- Hand weapon for a toy warrior. Children pull it out and push it back in, and the toy falls on it.
- Fist: a 5.2 mm round hole, 24 mm deep and open below. A rubber ring 3.2 mm under the top grips a 5 mm peg.
- The peg should not show under the fist.
- Up to 150 mm may stand above the fist, and 20 mm across.
- Mass: 20 g at the most.
- For ages six and up: no sharp point or edge, and it must give way when someone falls on it.
- 60,000 a year.

A stiff blade would snap in a fall or hurt a child, so the sword is of polypropylene, which bends and springs back. It is one flat moulding, parted along its middle plane.

The grip is a 5 mm peg, 22 mm long, so it ends inside the 24 mm fist. Its end is rounded by 1 mm to pass the ring.

The blade ends about 119 mm above the fist. It is 11 to 14 mm wide and 3.4 mm thick. Its bevels stop at edges 1 mm thick, and the point has a 1 mm radius, so it looks sharp but is not.

The bevel also runs round the blade's foot, so the blade's outline starts at 32 mm, 5 mm below the end of the hilt. This bevel then ends at 35.2 mm, inside the hilt, and the blade leaves the hilt at its full thickness. If it started at 36 mm, the bevel would leave a groove just over the hilt where the blade is only 1.7 mm thick, half of what it should be. In a fall it would kink there instead of bending along its length.

The hilt spreads to 19 mm and is 4.4 mm thick. Recesses on both faces leave webs of about 2 mm in hilt and blade. They look like a fuller, and they save cooling time and sink marks. By volume the sword weighs about 4 g.

The model, in build123d:

```python
"""Sword. About the top of the fist. It is of PP, so that it bends in a fall."""

from math import atan2, copysign, radians, tan
from build123d import *

DRAFT = 0.6
PAST = 1.5
FRONT = Plane.XZ
WEAPON_PEG = 5
BLADE, HILT = [(5.5, 32), (6.2, 100), (7, 104), (0, 120, 1)], [(4, 0), (9, 5, 3), (9.5, 14), (7.5, 24), (8.5, 37), (6, 37)]  # over the fist; the bevel round the blade's foot lies inside the hilt
GRIP_LONG = 22


def flipped(outline):
    """The outline on the other side of u = 0."""
    return [(-p[0], *p[1:]) for p in reversed(outline)]


def both(half):
    """A symmetric outline from its half."""
    return [*half, *(p for p in flipped(half) if p[0])]


def box(u0, u1, v0, v1, r=0):
    return [(u0, v0, r), (u1, v0, r), (u1, v1, r), (u0, v1, r)]


def shifted(points, by, closed=False):
    """The corners of a line whose edges each move to their left by their own amount."""
    points = [Vector(*p[:2]) for p in points]
    ways = [(b - a).normalized() for a, b in zip(points, points[1:] + points[:closed])]
    lefts, out = [Vector(-w.Y, w.X) for w in ways], []
    for k, p in enumerate(points):
        i, j = (k - 1, k) if closed else (max(k - 1, 0), min(k, len(ways) - 1))
        turn = ways[i].cross(ways[j]).Z
        move = (lefts[i] * by[i] + lefts[j] * by[j]) / 2 if abs(turn) < 0.2 else (ways[j] * by[i] - ways[i] * by[j]) / turn
        if abs(turn) < 0.2:
            move /= (1 + ways[i].dot(ways[j])) / 2
        out.append((p.X + move.X, p.Y + move.Y))
    return out


def ring(at, outline, inset=0.0, h=0.0):
    """The wire of an outline, set in all round, with its corners rounded."""
    if sum(a[0] * b[1] - b[0] * a[1] for a, b in zip(outline, [*outline[1:], outline[0]])) < 0:
        outline = outline[::-1]
    n = len(outline)
    corners = [Vector(*p, h) for p in shifted(outline, [inset] * n, True)]
    sides = [corners[(k + 1) % n] - corners[k] for k in range(n)]
    ways = [s.normalized() for s in sides]
    turns = [atan2(ways[k - 1].cross(ways[k]).Z, ways[k - 1].dot(ways[k])) for k in range(n)]
    legs = [max(p[2] - inset * copysign(1, t), 0.3) * tan(abs(t) / 2) if p[2:] and p[2] else 0 for p, t in zip(outline, turns)]
    room = [min(1, (sides[k].length - 0.06) / max(legs[k] + legs[(k + 1) % n], 1e-9)) for k in range(n)]
    legs = [leg * min(room[k - 1], room[k]) for k, leg in enumerate(legs)]
    edges = []
    for k, corner in enumerate(corners):
        if legs[k]:
            edges.append(Edge.make_tangent_arc(corner - ways[k - 1] * legs[k], ways[k - 1], corner + ways[k] * legs[k]))
        edges.append(Edge.make_line(corner + ways[k] * legs[k], corners[(k + 1) % n] - ways[k] * legs[(k + 1) % n]))
    return Wire(edges).transform_shape(at.reverse_transform)


def lofted(wires):
    """A solid ruled through wires. Its flat facets are true planes."""
    faces = []
    for face in Solid.make_loft(wires, ruled=True).faces():
        if face.geom_type == GeomType.BSPLINE:
            a, b, c, d, middle = (face.position_at(u, v) for u, v in ((0, 0), (1, 0), (1, 1), (0, 1), (0.5, 0.5)))
            if (a + b + c + d - middle * 4).length < 1e-7 and abs((c - a).cross(d - b).normalized().dot(b - a)) < 1e-9:
                face = Face(Wire.make_polygon([a, b, c, d]))
        faces.append(face)
    return Solid(Shell(faces))


def slab(at, outline, levels, side=1, inset=0.0, pull=None):
    """An outline lofted through levels (h, set in), along the pull if the plane slants. With an inset: the room inside it, which runs past the parting."""
    if inset:
        top, edge = levels[-1]
        profile = shifted([(-e, h) for h, e in levels] + [(-edge - 10, top)], [inset] * len(levels))[:-1]
        levels = [(h, -u) for u, h in profile]
        (h0, e0), (h1, e1) = levels[:2]
        start = h0 - PAST if inset > 0 else 0
        levels[0] = (start, e0 + (e1 - e0) * (start - h0) / (h1 - h0))
    if pull:
        return lofted([ring(at, outline, e).translate(Vector(pull) * side * h) for h, e in levels])
    return lofted([ring(at, outline, e, side * h) for h, e in levels])


def pad(at, outline, root, tip, draft=DRAFT):
    """A rib, pad or pocket: its outline is that of its tip, and it grows toward its root."""
    if not draft:
        return Solid.extrude(Face(ring(at, outline, 0, root)), at.z_dir * (tip - root))
    return lofted([ring(at, outline, -abs(tip - root) * tan(radians(draft)), root), ring(at, outline, 0, tip)])


def turned(at, profile, side=0):
    """A profile (radius, v) revolved about the plane's v axis: all round, or the half on one side."""
    return Solid.revolve(Face(ring(at, profile)), 180 if side else 360, Axis(at.origin, at.y_dir * -(side or 1)))


def cut(*shapes):
    add(list(shapes), mode=Mode.SUBTRACT)


with BuildPart() as sword:
    for s in (1, -1):
        add([slab(FRONT, both(BLADE), [(0, 0), (0.5, 0.03), (1.7, 3.2)], s), slab(FRONT, both(HILT), [(0, 0), (1.4, 0.05), (2.2, 1)], s)])
        cut(pad(FRONT, both([(3, 3.5, 2), (5.5, 8, 2), (5, 18, 3)]), s * 3, s * 1.1, 10), pad(FRONT, box(-1.6, 1.6, 22, 90, 1), s * 3, s * 1, 10))
    add(turned(FRONT, [(0, -GRIP_LONG), (WEAPON_PEG / 2, -GRIP_LONG, 1), (WEAPON_PEG / 2, 1), (0, 1)]))

result = sword.part
```
